In a compound-lever line clipper this part joins the lever to the lower jaw. It runs through both jaws and pulls them together.

Heights are from the centre of the lever's crossbar.
- The holes in both jaws are 4.2 mm. The part must turn right round in them.
- The lower jaw's outer face is 9.15 mm below the datum on the hole's axis and falls away at 4 degrees toward the edges.
- At rest the upper jaw's outer face lies 0.1 mm under the crossbar, and so keeps it from dropping.
- The crossbar is 1.5 mm square and pulls upward with 117 N at the rated cut. The lever's window round it is 4.4 mm wide and ends 3.15 mm from the crossbar's centre.
- The lever rocks on the crossbar and also flips right over the part.
- The lever must go on without tools while the jaws are squeezed, and stay on when they spring back.
- 200,000 a year, used wet.

A headed pin with an open hook does this in one piece. It is stainless 420, cold headed, then notched and hardened.

The shank is 4.0 mm, so it turns with 0.2 mm of play and clears the lever's window. The head is 6.5 mm across and 1.2 mm thick. It seats 9.37 mm below the datum, where its front rim meets the sloping jaw.

The notch is 2.3 mm wide and climbs into the pin at 55 degrees. Its round end lies 0.7 mm off the axis, and the crossbar's top corners bear on its roof. An upward pull only seats the bar deeper. It leaves when the jaws are squeezed and it can drop.

Beside the notch 1.55 mm of the pin remains, or 4.5 mm². The 117 N gives 26 MPa there in tension, about 200 MPa with the bending from the offset. The top is domed so that the lever's window clears it in the flip.

The model, in FreeCAD:

```python
"""Post."""

from math import cos, radians, sin, sqrt, tan

import FreeCAD as App
import Part
from FreeCAD import Vector

LEAF_T = 1.2
ROOT_X, SPLAY = 20, 4  # from here each jaw (leaf) slopes outward by SPLAY degrees
POST_X, POST_HOLE = 62.5, 4.2
LEVER_T = 1.5
BAR_W = 1.5
CAM_DROP = 0.1
POST_D, POST_TOP = POST_HOLE - 0.2, 2.5
POST_HEAD_D, POST_HEAD_H = 6.5, 1.2
HOOK_X, HOOK_W, HOOK_ANGLE = -0.7, 2.3, 55  # undercut notch for the crossbar
HOOK_Z = (LEVER_T - sqrt(HOOK_W**2 - BAR_W**2)) / 2  # its roof lies on the crossbar's corners, so no stroke is lost


def polar(length, angle):
    return Vector(length * cos(radians(angle)), 0, length * sin(radians(angle)))


def arc(x, z, radius, start, end):
    center = Vector(x, 0, z)
    return Part.Arc(*[center + polar(radius, a) for a in (start, (start + end) / 2, end)])


def leaf_z(x):
    """Distance of a jaw's outer face from the plane in which the edges meet."""
    return LEAF_T + (x - ROOT_X) * tan(radians(SPLAY))


BAR_Z = leaf_z(POST_X + HOOK_X) + LEVER_T / 2 + CAM_DROP
POST_SEAT = -BAR_Z - leaf_z(POST_X + POST_HEAD_D / 2)
POST_FOOT = POST_SEAT - POST_HEAD_H

foot = Vector(0, 0, POST_FOOT)
top = Vector(0, 0, POST_TOP)
foot_arc = arc(POST_HEAD_D / 2 - 0.8, POST_FOOT + 0.8, 0.8, -90, 0)
head_arc = arc(POST_HEAD_D / 2 - 0.2, POST_SEAT - 0.2, 0.2, 0, 90)
neck_arc = arc(POST_D / 2 + 0.2, POST_SEAT + 0.2, 0.2, 270, 180)
top_arc = arc(POST_D / 2 - 1.9, POST_TOP - 1.9, 1.9, 0, 90)
profile = [
    Part.LineSegment(foot, foot_arc.StartPoint),
    foot_arc,
    Part.LineSegment(foot_arc.EndPoint, head_arc.StartPoint),
    head_arc,
    Part.LineSegment(head_arc.EndPoint, neck_arc.StartPoint),
    neck_arc,
    Part.LineSegment(neck_arc.EndPoint, top_arc.StartPoint),
    top_arc,
    Part.LineSegment(top_arc.EndPoint, top),
    Part.LineSegment(top, foot),
]
post = Part.Face(Part.Wire([c.toShape() for c in profile])).revolve(Vector(0, 0, 0), Vector(0, 0, 1), 360)

hook_center = Vector(HOOK_X, -POST_D, HOOK_Z)
hook_side = polar(HOOK_W / 2, HOOK_ANGLE + 90)
hook_run = polar(2 * POST_D, HOOK_ANGLE)
a = hook_center + hook_side
b = hook_center - hook_side
hook_roof = Part.Arc(a, hook_center + polar(HOOK_W / 2, HOOK_ANGLE), b)
hook_sides = Part.makePolygon([b, b - hook_run, a - hook_run, a])
hook = Part.Face(Part.Wire([hook_roof.toShape()] + hook_sides.Edges)).extrude(Vector(0, 2 * POST_D, 0))

result = post.cut(hook)
Part.show(result)
```
